We need a bearing seat for the ball foot of a worn arm support. A plated steel ball of 15.9 mm must tilt 25 degrees each way and turn freely, thousands of times a shift, in an aluminium socket.

All heights are from the ball's centre. The socket has an 18 mm bore from 9 mm below, where its floor is, up to 5.6 mm below. From 2.6 mm below the centre, a screwed ring surrounds your part with a bore of 18.2 mm, up to a shoulder 1.3 mm above the centre. A cone in the ring stops the ball from lifting out, so you carry the load down and to the sides. At worst that is 165 N: a hand's push of 150 N and the weight of one side's mechanism.

Dust and sweat get in, and the workshop will grease the seat only at repairs. Yearly need: 600.

The seat must let steel turn against aluminium with little care, so I put a cup of acetal between them. It slides well on steel and does not corrode. At this number it is turned from rod.

The outside is 18.05 mm: a light press in the 18 mm bore, yet free inside the ring's 18.2. The cup runs from the socket's floor to 1 mm above the ball's centre, which leaves 0.3 mm under the ring's shoulder, so the ring never clamps it.

The ball rests on a 118 degree cone, the shape that a standard drill leaves. It touches on a circle of about 8.2 mm, and the cone centres it under load. About 2.2 mm of acetal lie beneath that circle. The 16 mm bore above guides the ball with 0.05 mm of play a side.

A 6 mm hole through the floor holds grease below the contact.

The model, in build123d:

```python
"""Socket liner. Acetal cup, shut in under the screwed ring; the ball bears on the drill's cone, round a hole that holds grease."""

import math
from build123d import *

BASE = (Align.CENTER, Align.CENTER, Align.MIN)
PRESS = 0.05  # interference of the liner in its bore, on the diameter
BALL_D = 15.9
LINER_D = 18
LINER_BORE = 16
LINER_HOLE = 6
LINER_Z = (-9, 1)
DRILL_POINT = 118


def sin(degrees):
    return math.sin(math.radians(degrees))


def tan(degrees):
    return math.tan(math.radians(degrees))


apex = -BALL_D / 2 / sin(DRILL_POINT / 2)
with BuildPart() as liner:
    with Locations((0, 0, LINER_Z[0])):
        Cylinder((LINER_D + PRESS) / 2, LINER_Z[1] - LINER_Z[0], align=BASE)
    chamfer(liner.edges().filter_by(GeomType.CIRCLE), 0.5)
    with BuildSketch(Plane.XZ):
        Polygon((0, apex), (LINER_BORE / 2, apex + LINER_BORE / 2 / tan(DRILL_POINT / 2)), (LINER_BORE / 2, LINER_Z[1]), (0, LINER_Z[1]), align=None)
    revolve(axis=Axis.Z, mode=Mode.SUBTRACT)
    Hole(LINER_HOLE / 2)

result = liner.part
```
